A water cannon tilts on this hollow shaft, and its water flows through. Along the tilt axis, from the fixed waterway's face (mm):

- -25 to 3: polished bush, bore 76, for two O-rings 71 × 2.65 and a guide ring 71 × 76 × 5.6.
- 11 to 37: worm wheel, bore 80, on two 6 mm keys; a circlip holds it.
- 37 to 52: bearing 80 × 100 × 15.
- 59: two inductive switches, M8, range 1.5, 20 degrees apart about the middle of the stop ledge, tips at radius 44.5. Each must signal one end of travel.
- 66 to 70.4: four fixed screw heads beside the stop ledge, from radius 59.4 outward.
- 66 to 83: fixed stop ledge, 120 degrees long, inner radius 52.
- 91.5: stainless weld elbow, 76.1 × 5.6.

Travel is 120 degrees. The jet's recoil, 2.0 kN, acts at 155 and passes 63.5 from the axis. The stop takes 450 Nm. Proof pressure is 16 bar. We make 60 a year.

The shaft is welded to a stainless elbow and always wet, so I turn it from 304 hollow bar, bored 65 mm to match the elbow.

The recoil tips it with 2.0 × 110 = 221 Nm about the bearing. A guide ring near the nose's end, 64 mm away, shares this: 3.5 kN, or 8 MPa on the ring. The nose is 75.6 mm, 0.2 clear all round, so metal never rubs on the bush. An 88 mm shoulder backs the bearing.

For the stop, a 124 mm collar is milled away except for a dog 120 degrees long. With the ledge's 120, that leaves the 120 of travel. They meet on 10 × 12 mm: 450 / 0.057 / 120 = 66 MPa.

Two dimples in the shoulder, 2 mm deep and 110 degrees to each side of the dog's middle, reach their switches at the ends of travel.

The model, in FreeCAD:

```python
"""Outlet spigot."""

import math
import FreeCAD as App
import Part
from FreeCAD import Vector

TIGHT = 0.01
KEYED = 0.12
BORE = 65  # waterway
PIPE_D = 76.1
TILT = 25
TILT_X = -155
SWIVEL_L = 52
SWIVEL_COVER_T = 14
RACE_D = 80
RACE_W = 15
RACE_Z = SWIVEL_L - RACE_W
NOSE_D, NOSE_RING_ZS, SHOULDER_D, SHOULDER_END = 76, (-12, -1.8), 88, 68  # a water seal and a grease seal
NOSE_PLAY, NOSE_GUIDE_Z, NOSE_GUIDE_W, NOSE_GUIDE_ROOT_D = 0.4, -22, 5.6, 71  # a guide ring to ISO 10766 shares the jet's moment with the bearing, and keeps the nose off its bush
BUSH_L = 25
WHEEL_FACE = 22
WORM_Z = 22
WHEEL_Z = WORM_Z - WHEEL_FACE / 2
SWITCH_ANGLES = (80, 100)
SWITCH_Z = SWIVEL_L + SWIVEL_COVER_T / 2
TILT_RANGE = (-30 - TILT, 90 - TILT)
DOG_Z = 71
DOG_FOOT_R = 45
DOG_R = 62
DOG_ROOT_R = 6.5
STOP_LEDGE_ANGLES = (30, 150)
DOG_ANGLES = (STOP_LEDGE_ANGLES[1] + TILT_RANGE[1], STOP_LEDGE_ANGLES[0] + 360 + TILT_RANGE[0])
ELBOW_R = 63.5
OUTLET_COLLAR_END = 84
OUTLET_START = -TILT_X - ELBOW_R

ORIGIN = Vector(0, 0, 0)
X_AXIS = Vector(1, 0, 0)
Z_AXIS = Vector(0, 0, 1)


def eased(points, size):
    """A closed profile with its outside corners chamfered."""
    if sum(a[0] * b[1] - b[0] * a[1] for a, b in zip(points, points[1:] + points[:1])) < 0:
        points = points[::-1]
    out = []
    for before, corner, after in zip(points[-1:] + points, points, points[1:] + points[:1]):
        a = Vector(before[0] - corner[0], before[1] - corner[1], 0)
        b = Vector(after[0] - corner[0], after[1] - corner[1], 0)
        square = abs(a.dot(b)) < 0.01 * a.Length * b.Length and a.cross(b).z < 0
        if square and min(a.Length, b.Length) > 2 * size + 0.3:
            out += [(corner[0] + v.x * size / v.Length, corner[1] + v.y * size / v.Length) for v in (a, b)]
        else:
            out.append(corner)
    return out


def stepped(start, steps):
    """Radius and z at the corners of steps, each (diameter, end) or, for a cone, (diameter, end diameter, end)."""
    points = []
    for *diameters, end in steps:
        for point in ((diameters[0] / 2, start), (diameters[-1] / 2, end)):
            if point not in points[-1:]:
                points.append(point)
        start = end
    return points


def revolved(points, angle=360):
    """Revolves a closed profile of radius and z about z."""
    corners = [Vector(r, 0, z) for r, z in points]
    return Part.Face(Part.makePolygon(corners + corners[:1])).revolve(ORIGIN, Z_AXIS, angle)


def turned(start, outside, inside, chamfer=0.5):
    """Revolves a stepped profile about z."""
    return revolved(eased(stepped(start, outside) + stepped(start, inside)[::-1], chamfer))


def groove(inner, outer, start, end):
    ring = Part.makeCylinder(outer / 2, end - start, Vector(0, 0, start))
    return ring.cut(Part.makeCylinder(inner / 2, end - start, Vector(0, 0, start)))


def drilled(z, diameter, face, depth, angle):
    """A blind radial hole from that face, which ends in the drill's point, at that angle from +x."""
    point = 0.3 * diameter
    hole = Part.makeCylinder(diameter / 2, depth + 1, Vector(face - depth, 0, z), X_AXIS)
    hole = hole.fuse(Part.makeCone(0, diameter / 2, point, Vector(face - depth - point, 0, z), X_AXIS))
    hole.rotate(ORIGIN, Z_AXIS, angle)
    return hole


def keyseat(shaft, middle, width, length, depth, angle=0):
    """A closed keyway in a shaft, at that angle from +x."""
    x = shaft / 2 - depth
    r = width / 2
    low, high = middle - length / 2 + r, middle + length / 2 - r
    a, b = Vector(x, -r, low), Vector(x, r, low)
    c, d = Vector(x, r, high), Vector(x, -r, high)
    slot = Part.Wire([
        Part.Arc(a, Vector(x, 0, low - r), b).toShape(),
        Part.LineSegment(b, c).toShape(),
        Part.Arc(c, Vector(x, 0, high + r), d).toShape(),
        Part.LineSegment(d, a).toShape(),
    ])
    key = Part.Face(slot).extrude(Vector(depth + 1, 0, 0))
    key.rotate(ORIGIN, Z_AXIS, angle)
    return key


WHEEL_KEY = dict(width=6, length=22, depth=3.5)
WHEEL_KEY_Z = (WHEEL_Z + RACE_Z) / 2
WHEEL_KEY_ANGLES = (0, 180)


def spigot(tail, flags):
    """The inner member of a swivel: guided and sealed nose, circlip groove, wheel and bearing seat, and dimples for the end switches."""
    body = turned(
        1 - BUSH_L,
        [
            (NOSE_D - NOSE_PLAY, 4),
            (RACE_D - KEYED, RACE_Z),
            (RACE_D - KEYED, RACE_D + TIGHT, RACE_Z + 1.5),
            (RACE_D + TIGHT, SWIVEL_L),
            (SHOULDER_D, SHOULDER_END),
            *tail,
        ],
        [(BORE, tail[-1][-1])],
    )
    for z in NOSE_RING_ZS:
        body = body.cut(groove(71.4, NOSE_D + 1, z - 1.8, z + 1.8))  # O-ring 71 x 2.65, squeezed 13%
    body = body.cut(groove(NOSE_GUIDE_ROOT_D, NOSE_D + 1, NOSE_GUIDE_Z - 0.1, NOSE_GUIDE_Z + NOSE_GUIDE_W + 0.1))
    body = body.cut(groove(76.5, RACE_D + 1, WHEEL_Z - 2.65, WHEEL_Z))  # DIN 471
    for angle in WHEEL_KEY_ANGLES:
        body = body.cut(keyseat(RACE_D, WHEEL_KEY_Z, angle=angle, **WHEEL_KEY))
    for angle in flags:
        body = body.cut(drilled(SWITCH_Z, 8, SHOULDER_D / 2, 2, angle))
    return body


def beside_dog():
    """The part of the collar to clear away, with its two inner corners rounded."""
    inner, outer = DOG_FOOT_R, DOG_R + 6
    start, end = DOG_ANGLES[1] - 360, DOG_ANGLES[0]
    shape = revolved(
        [(inner, DOG_Z), (outer, DOG_Z), (outer, OUTLET_COLLAR_END), (inner, OUTLET_COLLAR_END)],
        end - start,
    )
    corners = [e for e in shape.Edges if abs(math.hypot(e.CenterOfMass.x, e.CenterOfMass.y) - inner) < 0.01]
    shape = shape.makeFillet(DOG_ROOT_R, corners)
    return shape.rotated(ORIGIN, Z_AXIS, start)


def make_outlet_spigot():  # each dimple comes to the nearer switch at its end of the travel, and passes neither on the way
    part = spigot(
        [(SHOULDER_D, DOG_Z), (2 * DOG_R, OUTLET_COLLAR_END), (PIPE_D, OUTLET_START)],
        [switch + end for switch, end in zip(SWITCH_ANGLES, TILT_RANGE)],
    )
    return part.cut(beside_dog()).removeSplitter()


result = make_outlet_spigot()
Part.show(result)
```
